This part is the bearing housing of a welded steel rocker that carries a drive wheel and a castor on a factory vehicle. It swings 2° each way on a fixed 20 mm pin between two chassis plates, whose facing sides are 108 mm apart. Measured from the inner plate, the rocker's 12 mm side plate lies from 94 to 106 mm and is joined round the housing; an arm and a web join it from the front. Two bought flanged bushes run on the pin: 23 mm outside, 20 mm long in the bore, with flanges 1.5 mm thick. The pivot carries up to 10 kN, of which the outer bush takes about 6 because the wheel overhangs. 1,200 are needed a year.

Thick-walled S355 tube is already nearly the finished part. It is sawn to 104 mm and welded into the rocker. With two 1.5 mm flanges it fills 107 of the 108 mm between the chassis plates, which leaves 1 mm of end play. Its outer end comes flush with the side plate.

The outside is 38 mm and the bore 23 mm, so the wall is 7.5 mm. That gives the side plate, arm and web enough metal for their welds. Welding still pulls the bore out of true, so the tube goes in with a bore of about 22 mm, and is bored and reamed to 23 H7 for the bushes afterwards.

The outer bush then bears 6,000 / (20 × 20) = 15 MPa, on a movement of only a few degrees. A 0.5 mm chamfer at both ends of the bore leads the bushes in when they are pressed home.

CAD program (FreeCAD, mm):

```python
"""Pivot tube. z = 0 is its inner end, 2 mm from the inner chassis plate; RIB_X and ROCKER_X are measured from the vehicle's middle."""

import FreeCAD as App
import Part
from FreeCAD import Vector

LEAD_IN = 0.5
PLATE_T = 8
RIB_X = 243
ROCKER_X = 345
ROCKER_T = 12
PIVOT_TUBE_D = 38
BUSH_D = 23


def half_section(*corners):
    """The half section of a round piece, its corners given as (diameter, z)."""
    points = [Vector(d / 2, 0, z) for d, z in corners]
    return Part.Face(Part.makePolygon(points + points[:1]))


PIVOT_TUBE_X = RIB_X + PLATE_T + 2
PIVOT_TUBE_L = ROCKER_X + ROCKER_T - PIVOT_TUBE_X

tube = half_section(
    (BUSH_D + 2 * LEAD_IN, 0),
    (PIVOT_TUBE_D, 0),
    (PIVOT_TUBE_D, PIVOT_TUBE_L),
    (BUSH_D + 2 * LEAD_IN, PIVOT_TUBE_L),
    (BUSH_D, PIVOT_TUBE_L - LEAD_IN),
    (BUSH_D, LEAD_IN),
).revolve(Vector(0, 0, 0), Vector(0, 0, 1), 360)

result = tube
Part.show(result)
```
